A tube pressed on our mixer must close a switch inside the moving head. Your part passes the push on and keeps spills out when the pad above is taken off.

Heights are from the switch's circuit board. The switch body is 6.2 mm square and 2.9 high; its soft actuator, 3.5 across, reaches 4.3, needs 1.5 N, closes after 0.7 mm and can go down 1 mm. The plate above has its underside at 3.6 and its top at 5.6, with a 15 mm hole centred on the switch. The pad's underside rests at 6.8 and comes down on you.

The whole start should need no more than 8 N, so take little of that. But people lean on it with 25 N, which must not go through the actuator. Between board and plate stay within 9.5 mm of the axis. Ethanol and bleach get on it, and it moves at every use. Quantity: 10,000 a year.

It has to flex at every start, seal, and stand the cleaning, so it is one compression-moulded piece of silicone.

A ring-shaped flange 4.1 mm high sits in the 3.6 mm gap between board and plate. The 0.5 mm squeeze seals the plate and holds the button without screws. Above it the ring fills the 15 mm hole flush with the plate.

In the middle an 8 mm key hangs on a web only 0.6 mm thick, so that little force goes into bending it. The key's top is at 6.6 mm, 0.2 mm below the pad, so the resting pad doesn't start the motor.

Under the key a 4.2 mm recess rests on the actuator. The ring round it stands 1 mm above the switch body. So the switch closes at 0.7 mm, and at 1 mm the ring lands. But there the actuator is at its end too, and the soft key presses on both: about 24 mm² of body and 9.6 mm² of actuator. Some 7 of the 25 N then go through the actuator, so the part as drawn misses that need.

The key must get a hard underside: a cap of PBT-GF30, moulded in, with the recess 0.55 mm deep instead of 0.4 mm. Its rim lands at 0.85 mm, 0.15 mm after the switch closes and 0.15 mm before the actuator's end, and takes the hand's push: 25 N over about 24 mm² is 1 MPa.

CAD program (FreeCAD, mm):

```python
"""Touch button."""

import FreeCAD as App
import Part
from FreeCAD import Vector

PLATE_T = 2
BUTTON_D, BUTTON_KEY, BUTTON_WEB, BUTTON_SQUEEZE = 15, 8, 0.6, 0.5
SWITCH_BODY, SWITCH_H, TOUCH_TRAVEL, BUTTON_H = 2.9, 4.3, 1, 5.6  # the switch closes at 0.7; board to the plate's top


def turned(*points):
    """Revolves an outline of (r, z) points about Z."""
    outline = Part.makePolygon([Vector(r, 0, z) for r, z in points + points[:1]])
    return Part.Face(outline).revolve(Vector(0, 0, 0), Vector(0, 0, 1), 360)


def make_touch_button():
    """Silicone cap over the switch. Its flange seals between board and plate; its key lands on the switch's body and takes the hand's push"""
    r, key, wall, recess = BUTTON_D / 2, BUTTON_KEY / 2, 1.2, 2.1
    flange, top, stop = BUTTON_H - PLATE_T + BUTTON_SQUEEZE, BUTTON_H + TOUCH_TRAVEL, SWITCH_BODY + TOUCH_TRAVEL
    return turned((r - wall, 0), (r + wall, 0), (r + wall, flange), (r, flange), (r, BUTTON_H), (r - wall, BUTTON_H), (key, top - BUTTON_WEB), (key, top), (0, top),
                  (0, SWITCH_H), (recess, SWITCH_H), (recess, stop), (key, stop), (key, top - 2 * BUTTON_WEB), (r - wall, BUTTON_H - BUTTON_WEB))


result = make_touch_button()
Part.show(result)
```
